- Tongue of a quarter-turn latch that keeps a cabinet's front panel shut, one left and one right.
- Datum: the latch's axis, and depths behind the panel's outer face.
- Stem: M8 with two flats 6 mm apart from depth 29 to its end at 54. The pawl sits there between two nuts 4 mm high, and must be adjustable in depth.
- It turns 90°, from sideways (shut) to straight up.
- Jamb: 15 mm thick, its near face 25.5 mm from the axis. A slot goes through it, 18 mm wide, with its front flank at depth 32.9. The slot is 60 mm high with round ends, from 18 mm below the axis upward.
- A side panel closes the slot behind, 40.5 mm from the axis.
- Pull on the panel: up to 110 N on one latch.
- Hands reach past it when the panel is open.
- 400 a year.

The pawl has to meet the slot's front flank at depth 33, yet sit where nuts can move it both ways. A straight strip there would have its front nut right where the stem's flats begin. A crank of 10 mm moves the hub back to 43 to 46 mm, with free thread before and behind the nuts.

It is 3 mm 304 sheet, laser-cut and bent twice. The crank ends 24 mm from the axis, so only the flat tip enters the jamb. The tip reaches 38 mm: 12.5 mm into the slot, 2.5 mm short of the side panel.

The hole, 8.2 mm with flats 6.2 mm apart, makes the pawl turn with the stem. At 16 mm wide it stays clear of the slot's rounded lower end.

At the nut's edge, 110 N × 31.5 mm on 24 mm³ is 144 MPa, which 304 bears. Corners of 5 mm radius and tumbling spare the hands. The same piece, turned round, serves the other side.

The model, in FreeCAD:

```python
"""Pawl.

The origin is on the latch's axis at the hub's rear face, 46 mm behind the panel's outer face.
z points forward, toward the panel, and x toward the tip.
"""

import math

import FreeCAD as App
import Part
from FreeCAD import Vector

PAWL_T = 3
PAWL_W = 16
PAWL_REACH = 38
PAWL_CRANK = 10
PAWL_KNEES = (12, 22)


def edges_at(shape, centres):
    """The edges of a shape that have their middles at the given points."""
    return [e for e in shape.Edges if any(e.CenterOfMass.isEqual(c, 1e-4) for c in centres)]


hub, tip = PAWL_T / 2, PAWL_CRANK + PAWL_T / 2
bend = math.atan2(PAWL_CRANK, PAWL_KNEES[1] - PAWL_KNEES[0])
mitre = PAWL_T / 2 * math.tan(bend / 2)

# corners of the two bends, on the middle of the width
inside = [Vector(PAWL_KNEES[0] - mitre, 0, PAWL_T), Vector(PAWL_KNEES[1] + mitre, 0, PAWL_CRANK)]
outside = [Vector(PAWL_KNEES[0] + mitre, 0, 0), Vector(PAWL_KNEES[1] - mitre, 0, PAWL_CRANK + PAWL_T)]

section = [
    Vector(-PAWL_W / 2, 0, 0),
    outside[0],
    inside[1],
    Vector(PAWL_REACH, 0, PAWL_CRANK),
    Vector(PAWL_REACH, 0, PAWL_CRANK + PAWL_T),
    outside[1],
    inside[0],
    Vector(-PAWL_W / 2, 0, PAWL_T),
]
profile = Part.Face(Part.makePolygon(section + section[:1]))
profile.translate(Vector(0, -PAWL_W / 2, 0))
p = profile.extrude(Vector(0, PAWL_W, 0))

p = p.makeFillet(PAWL_T, edges_at(p, inside))
p = p.makeFillet(2 * PAWL_T, edges_at(p, outside))

ends = [Vector(x, y, z) for x, z in ((-PAWL_W / 2, hub), (PAWL_REACH, tip)) for y in (-PAWL_W / 2, PAWL_W / 2)]
p = p.makeFillet(5, edges_at(p, ends))

# keyed by the two flats of the latch's M8 stem
stem = Part.makeCylinder(4.1, PAWL_T).common(Part.makeBox(6.2, 10, PAWL_T, Vector(-3.1, -5, 0)))
p = p.cut(stem)

result = p
Part.show(result)
```
